- Closes the rear of a toy gearbox and carries the battery deck behind it.
- Datum: the output axis (z), lying in the joint plane y = 0. The cover is on +y.
- The tub's edge runs from x = −17.5 to 20.8 and z = ±15, with 5 mm corners. A porch reaches x = −22.3 at z = ±6.5.
- The shaft's 4.4 mm journals pass through both z walls. Its gear is 19 mm across.
- An idler's 1.5 mm pin lies in open seats at x = 5.5, y = −9.7, between 7.6 and 10.3 mm on each side of z = 0. It must be kept in.
- Tub loops, 4.3 mm wide inside, open to 5.2 mm and reach 6.5 mm past the joint at x = 20.8 and −22.3.
- The deck's face is at y = 11.15, with pins 3 mm long at x = 0: 2.2 mm across at z = 7.3 and 2.8 mm at z = −7.3. It also has a recess of 15.2 x 7.6 x 0.4 mm. The ring round the gearbox, once closed, keeps the deck on its pins.
- Load: about 0.5 N, 15 mm behind the deck's face.
- Opened by hand, 200,000 a year.

The joint runs through the shaft's axis, so each half holds half of the bearings. The finished shaft can be laid in and the cover closed over it, and no separate bearing is needed.

The cover is a moulded ABS shell, 11.1 mm deep with a 1.3 mm wall. Inside, that leaves 9.8 mm for a gear of 9.5 mm radius. Two long fingers reach through to the idler's pin and close its open seats, which saves a clip.

On the two end walls are ramps 3.8 mm wide. The tub's loops ride over them and drop behind a step about 0.5 mm high. The core forms the ramps and the cavity the steps, in a straight pull.

Two bosses take the deck's pins with 0.15 mm of play. Their bores differ, so the deck fits only one way up. A plate 0.4 mm high enters the deck's recess.

The model, in build123d:

```python
"""Gearbox cover."""

import math
from build123d import *

WALL = 1.3
DRAFT = 0.75  # degrees
PLAY, PIN_PLAY = 0.2, 0.15  # clearance on a diameter: where mouldings run in each other, and on steel pins and plain pegs
ON_STEEL = 0.02
SEAM = 0.05  # gap between pieces that are clipped together
LEAD_IN = 0.3
BARB = 0.45
GROOVE_W, GROOVE_DEEP = 0.6, 0.3  # panel lines
FAR = 70  # beyond every piece
MODULE = 0.4
CLOSER = 0.08  # the centres are short by this, since the teeth push the gears apart in their play; roots and backlash allow for it
PINION_TEETH = 10
DARK_TEETH = 46
SHAFT_D = 1.5
SHAFT_L = 18
END_FLOAT = 0.2


def beside(centre, distance, angle):
    return centre[0] + distance * math.cos(math.radians(angle)), centre[1] + distance * math.sin(math.radians(angle))


def bearing(a, b):
    return math.degrees(math.atan2(b[1] - a[1], b[0] - a[0]))


def centres(teeth_a, teeth_b):
    return MODULE * (teeth_a + teeth_b) / 2 - CLOSER


OUTPUT_AT = (0, 0)
SECOND_AT = (-1.6, -26.5)
TRANSFER_AT = beside(SECOND_AT, centres(PINION_TEETH, DARK_TEETH), 102)
BLUE_REACH = centres(PINION_TEETH, DARK_TEETH)  # the idler lies as far from the shaft's gear as from the gear that drives it
BLUE_AT = beside(OUTPUT_AT, BLUE_REACH, bearing(OUTPUT_AT, TRANSFER_AT) + math.degrees(math.acos(math.hypot(*TRANSFER_AT) / 2 / BLUE_REACH)))
LOWER = (-17.5, 20.8, -15, 15, 5)
COVER_DEPTH = 11.1
COVER_EDGE = 4.5
PORCH, PORCH_DEPTH = (-22.3, -14, -6.5, 6.5, 0), 6.8
CRADLE_W = 4.2
CRADLE_Z = (7.6, 10.3)
PLATE, PLATE_H, COVER_LINE_Y = (-7.5, 7.5, -3.7, 3.7), 0.4, 7.4
DECK_PINS, DECK_PIN_L = ((7.3, 2.2), (-7.3, 2.8)), 3  # height and diameter: they go together one way only
LOOP_RAIL = 1.1
GEARBOX_LOOP = 6.4, 5.2  # width and reach
DISC_HUB_D = 4.4


def spot(axis, u, v, at):
    return Vector({"x": (at, u, v), "y": (u, at, v), "z": (u, v, at)}[axis])


def rect(u0, u1, v0, v1, r=0):
    return [(u0, v0, r), (u1, v0, r), (u1, v1, r), (u0, v1, r)]


def section(axis, outline, at, inset=0):
    """The wire of an outline of (u, v) or (u, v, corner radius) across an axis, moved inward by inset."""
    points = [Vector(p[0], p[1]) for p in outline]
    hand = math.copysign(1, sum(a.cross(b).Z for a, b in zip(points, points[1:] + points[:1])))
    corners = []
    for k, point in enumerate(points):
        come, go = (point - points[k - 1]).normalized(), (points[(k + 1) % len(points)] - point).normalized()
        left, right = (Vector(-d.Y, d.X) * hand for d in (come, go))
        tip = point + (left + right) * (inset / (1 + left.dot(right)))
        if len(outline[k]) < 3 or not outline[k][2]:
            corners.append([tip])
            continue
        turn = math.atan2(come.cross(go).Z * hand, come.dot(go))
        r = max(outline[k][2] - math.copysign(1, turn) * inset, 0.2)
        run = r * math.tan(abs(turn) / 2)
        corners.append([tip - come * run, tip + (go - come).normalized() * (r / math.cos(turn / 2) - r), tip + go * run])
    corners = [[spot(axis, p.X, p.Y, at) for p in corner] for corner in corners]
    edges = []
    for corner, following in zip(corners, corners[1:] + corners[:1]):
        edges += [Edge.make_three_point_arc(*corner)] if len(corner) == 3 else []
        edges.append(Edge.make_line(corner[-1], following[0]))
    return Wire(edges)


def far_edges(solid, axis, end):
    return [e for e in solid.edges() if all(abs(tuple(e @ t)["xyz".index(axis)] - end) < 1e-4 for t in (0, 0.5, 1))]


def drafted(axis, outline, start, end, draft=DRAFT, inset=0, edge=0):
    """An outline extruded along an axis. It narrows by the draft toward its end, whose edge may be rounded."""
    taper = abs(end - start) * math.tan(math.radians(draft))
    solid = Solid.make_loft([section(axis, outline, start, inset), section(axis, outline, end, inset + taper)], ruled=True)
    return solid.fillet(edge, far_edges(solid, axis, end)) if edge > 0 else solid


def both_ways(axis, outline, middle, reach, draft=DRAFT):
    """The same to both sides of a parting plane."""
    taper = reach * math.tan(math.radians(draft))
    return Solid.make_loft([section(axis, outline, middle + k * reach, abs(k) * taper) for k in (-1, 0, 1)], ruled=True)


def rod(axis, centre, d, start, end, draft=DRAFT, lead_in=0):
    """A round pin, boss or hole along an axis, which narrows toward its end."""
    plane, length = Plane(spot(axis, *centre, start), z_dir=spot(axis, 0, 0, end - start)), abs(end - start)
    solid = Solid.make_cone(d / 2, d / 2 - length * math.tan(math.radians(draft)), length, plane) if draft else Solid.make_cylinder(d / 2, length, plane)
    return solid.chamfer(lead_in, None, far_edges(solid, axis, end)) if lead_in else solid


def bore(axis, centre, d, start, end, lead_in=LEAD_IN, draft=0):
    """A plain seat for a pin or shaft, with a lead-in at its mouth."""
    return rod(axis, centre, d, start, end, draft).fuse(rod(axis, centre, d + 2 * lead_in, start, start + math.copysign(lead_in + 0.1, end - start), 45))


def cut(*tools):
    add(list(tools), mode=Mode.SUBTRACT)


def catch_width(loop_width):
    return loop_width - 2 * (LOOP_RAIL + PLAY)


def loop_catch(width, reach, back=0):
    """The ramp that a loop rides over, and the step that it drops behind; with a sloping back it is a detent."""
    step, top = reach - SEAM, BARB + SEAM
    outline = [(0.2, -0.7), (0.2, -0.2), (step - back - 0.7, top), (step - back, top), *[(step, SEAM)] * (back > 0), (step, -0.7)]
    return both_ways("y", outline, 0, width / 2, 0)


def gearbox_latches():
    """Where the tub's loops lie: on the right wall and on the porch."""
    return [Plane((x, 0, 0), x_dir=(0, 1, 0), z_dir=(way, 0, 0)).location for x, way in ((LOWER[1], 1), (PORCH[0], -1))]


def bearing_cuts():
    return [rod("z", OUTPUT_AT, DISC_HUB_D + PLAY, -FAR, FAR, 0), rod("z", BLUE_AT, SHAFT_D + ON_STEEL, -SHAFT_L / 2 - END_FLOAT, SHAFT_L / 2 + END_FLOAT, 0)]


def cradle(side):
    return rect(BLUE_AT[0] - CRADLE_W / 2, BLUE_AT[0] + CRADLE_W / 2, side * CRADLE_Z[0], side * CRADLE_Z[1])


def cover_body(inset=0):
    return drafted("y", rect(*LOWER), 0, COVER_DEPTH - inset, inset=inset, edge=COVER_EDGE - inset).fuse(drafted("y", rect(*PORCH), 0, PORCH_DEPTH - inset, inset=inset))


with BuildPart() as cover:
    add(cover_body())
    cut(cover_body(WALL))
    cut(drafted("y", rect(-FAR, FAR, -GROOVE_W / 2, GROOVE_W / 2), COVER_LINE_Y, COVER_DEPTH + 1, -DRAFT).cut(cover_body(GROOVE_DEEP)))
    add(drafted("y", rect(*PLATE), COVER_DEPTH - WALL / 2, COVER_DEPTH + PLATE_H))
    for side in (1, -1):  # fingers close the cradles
        add(drafted("y", cradle(side), COVER_DEPTH - WALL, BLUE_AT[1], 0.5, -0.15))
    for z, d in DECK_PINS:
        add(rod("y", (0, z), d + 2.2, COVER_DEPTH - WALL / 2, COVER_DEPTH - DECK_PIN_L))
        cut(bore("y", (0, z), d + PIN_PLAY, COVER_DEPTH, COVER_DEPTH - DECK_PIN_L))
    cut(*bearing_cuts())
    add([place * loop_catch(catch_width(GEARBOX_LOOP[0]), GEARBOX_LOOP[1]) for place in gearbox_latches()])

result = cover.part
```
